A servo motor must be held in line with the drive screw of a small linear slide, and this part joins the two and closes the end of a body 65 mm wide that rises 21.5 mm above the screw's axis and stands on a bed 32 mm below it. Measured from that axis, the motor brings a 30 mm pilot, four M4 screws on a 46 mm circle at 45 degrees, a peak torque of 0.95 N m and an 8 x 25 mm shaft, which must fill a coupling hub lying 6.5 to 15.5 mm inside the bearing housing. The housing offers a flat face with a 28 H7 register 2.3 mm deep, four M4 threads at ±18 across and ±9 up, and a 4 mm m6 dowel standing out 5 mm at 22 across, level with the axis and on the left as seen from the motor; 1,000 are needed a year, for dry indoor use.

The shaft sets the thickness. It is 25 mm long and must reach 15.5 mm into the housing, so anything over 9.5 mm loses grip in the hub. I take 9 mm, milled from 6061-T6.

Concentricity comes from two round fits. A 27.98 mm spigot, 2 mm long, enters the housing's register, and the 30 H7 pilot, 4 mm deep, is bored within 0.02 mm of it. A 24 mm hole runs through and leaves the spigot a 2 mm wall. A slot for the dowel sets the angle. A round hole, at 4 H7, would also fight the spigot: the dowel can fill it, and the spigot has only about 0.01 mm to give each way, so the 22 mm from axis to dowel would have to agree that closely in both parts, or the flange sits off centre or does not seat. At the general tolerance, ISO 2768-m, it may be 0.2 mm out in each, 0.4 mm together. A 4.1 mm hole would give only about 0.04 mm each way. So the slot is 4 H9 wide and 5 mm long, with its length pointing at the axis; this gives 0.5 mm each way and lets the flange turn by no more than about 0.1 degrees.

The motor covers the screws that hold the flange, so their heads sink into counterbores 4.4 mm deep, with 4.6 mm of metal left below. The motor's own M4 threads run through the full 9 mm. The outline is 65 mm wide with sloping shoulders, covers the cover's end, and stops 2 mm above the bed so that only the frame touches it.

The model, in CadQuery:

```python
"""Motor flange.

x runs from the motor's face toward the housing, z up from the bed, with the screw's axis at z = 32; the dowel is on the +y side.
"""

import math
import cadquery as cq

M4_D = 4
M4_CLEAR = 4.5  # clearance hole
M4_HEAD_BORE = 8  # counterbore for the socket cap head
M4_HEAD_DEPTH = M4_D + 0.4  # counterbore that just sinks the head
DRILL_POINT = 140
LEAD_IN = 0.5  # chamfer on seats, the spigot and the plate's rims
EDGE = 0.3  # chamfer on small fits
WIDTH = 65
AXIS_Z = 32
FLANGE_T = 9
PLATE_Z0, PLATE_SHOULDER_Z, PLATE_TOP = 2, 49, 54
CROWN_W = 28
PLATE_FOOT_R, PLATE_R = 1, 2
PILOT_D, PILOT_DEPTH = 30, 4
MOTOR_PCD = 46
TUNNEL_D = 24  # the motor's shaft passes here, to the coupling beyond
SPIGOT_D, SPIGOT_L, SPIGOT_PLAY = 28, 2, 0.02  # centres the flange on the housing
FLANGE_SCREW_Y = 18
FLANGE_SCREW_DZ = 9
FLANGE_DOWEL_Y = 22  # clocks the flange
DOWEL_D = 4
DOWEL_L = 10
DOWEL_SLOT_L = 5  # H9 wide; it points at the axis, so that the spigot alone centres the flange
REAM_STOCK, REAM_RUN_OUT = 0.2, 1

MOTOR_HOLE_OFFSET = MOTOR_PCD / 2 * math.cos(math.radians(45))


def drilled(d, depth):
    """A drilled hole with its point, running toward -x from the origin."""
    point = d / 2 / math.tan(math.radians(DRILL_POINT / 2))
    return (
        cq.Workplane("XY")
        .polyline([(0, 0), (0, d / 2), (-depth, d / 2), (-depth - point, 0)])
        .close()
        .revolve(360, (0, 0, 0), (1, 0, 0))
    )


plate = (
    cq.Workplane("YZ")
    .polyline([
        (WIDTH / 2, PLATE_Z0),
        (WIDTH / 2, PLATE_SHOULDER_Z),
        (CROWN_W / 2, PLATE_TOP),
        (-CROWN_W / 2, PLATE_TOP),
        (-WIDTH / 2, PLATE_SHOULDER_Z),
        (-WIDTH / 2, PLATE_Z0),
    ])
    .close()
    .extrude(FLANGE_T)
    .edges("|X and (not <Z)").fillet(PLATE_R)
    .edges("|X").edges("<Z").fillet(PLATE_FOOT_R)
    .faces("<X or >X").edges().chamfer(LEAD_IN)
)

dowel_slot = (
    cq.Workplane("YZ", origin=(FLANGE_T, FLANGE_DOWEL_Y, AXIS_Z))
    .slot2D(DOWEL_SLOT_L, DOWEL_D)
    .extrude(-(DOWEL_L / 2 + LEAD_IN))
)
slot_rim = cq.selectors.BoxSelector(
    (FLANGE_T - 1, FLANGE_DOWEL_Y - DOWEL_SLOT_L, AXIS_Z - DOWEL_D),
    (FLANGE_T + 1, FLANGE_DOWEL_Y + DOWEL_SLOT_L, AXIS_Z + DOWEL_D),
)

spigot = (
    cq.Workplane("YZ", origin=(FLANGE_T, 0, AXIS_Z))
    .circle((SPIGOT_D - SPIGOT_PLAY) / 2)
    .extrude(SPIGOT_L)
    .faces(">X").edges().chamfer(LEAD_IN)
)

flange = (
    plate.cut(dowel_slot)
    .faces(">X").edges(slot_rim).chamfer(EDGE)
    .union(spigot)
)

# from the motor's side, with local x up and local y across
flange = (
    flange.copyWorkplane(cq.Workplane("ZY", origin=(0, 0, AXIS_Z)))
    .pushPoints([(0, 0)])
    .cboreHole(TUNNEL_D, PILOT_D, PILOT_DEPTH)
    .faces("<X").edges(cq.selectors.RadiusNthSelector(-1)).chamfer(LEAD_IN)
)
flange = (
    flange.copyWorkplane(cq.Workplane("ZY", origin=(0, 0, AXIS_Z)))
    .rarray(2 * FLANGE_SCREW_DZ, 2 * FLANGE_SCREW_Y, 2, 2)
    .cboreHole(M4_CLEAR, M4_HEAD_BORE, M4_HEAD_DEPTH)
    .faces("<X").edges(cq.selectors.RadiusNthSelector(-2)).chamfer(EDGE)
)
flange = (
    flange.copyWorkplane(cq.Workplane("ZY", origin=(0, 0, AXIS_Z)))
    .rarray(2 * MOTOR_HOLE_OFFSET, 2 * MOTOR_HOLE_OFFSET, 2, 2)
    .hole(M4_D)
)

result = flange.cut(
    drilled(DOWEL_D - REAM_STOCK, DOWEL_L / 2 + LEAD_IN + REAM_RUN_OUT)  # the slot's cutter enters here
    .translate((FLANGE_T, FLANGE_DOWEL_Y, AXIS_Z))
)
```
